One bush goes in from each side of a caster wheel, to centre it on an M6 bolt between two fork legs. Measured from the outer face of the bearing's inner ring, the leg is 3.2 mm outward. Inward come the ring, with an 8 mm bore, 7 mm long and 12.5 mm across, and then a 4 mm spacer with an 8.1 mm bore that nothing else centres. The opposite bush starts from the far side, 18 mm away. The bolt clamps everything that stands still; the bearing's outer parts must turn freely. Each bush passes on up to 300 N. Floors are wet at times, and 600,000 bushes a year are needed.

Two jobs, two diameters. A flange 10.5 mm across and 3.2 mm thick fills the space to the leg. It is smaller than the inner ring, so it clamps that ring and touches nothing that turns.

The sleeve is 7.95 mm across, which leaves 0.05 mm in the bearing for the forming tolerance and the zinc. It is 8.5 mm long: through the 7 mm ring and 1.5 mm into the spacer, which it centres. Two sleeves then end 1 mm apart, so they can't meet and steal the clamp from the rings. The bore is 6.2 mm for the M6 bolt.

At this number I form it cold from C10C: extrude the sleeve, upset the flange, pierce the web. There is no undercut, and 0.3 mm chamfers at the sleeve's end and the flange's outer edge ease assembly. A thin zinc coat finishes it.

The part in CadQuery (millimetres):

```python
"""Axle bush."""

import cadquery as cq

FORK_T = 1.8
WHEEL_W = 18
BUSH_D = 7.95
BUSH_L = 8.5
BUSH_FLANGE = 10.5
BUSH_LEAD = 0.3
AXLE_HOLE = 6.2
FORK_W = 28
LEG_GAP = FORK_W - 2 * FORK_T

result = (
    cq.Workplane("XY")
    .circle(BUSH_FLANGE / 2)
    .extrude((LEG_GAP - WHEEL_W) / 2)
    .faces("<Z")
    .workplane()
    .circle(BUSH_D / 2)
    .extrude(BUSH_L)
    .faces("<Z or >Z")
    .edges()
    .chamfer(BUSH_LEAD)
    .faces(">Z")
    .workplane()
    .hole(AXLE_HOLE)
)
```
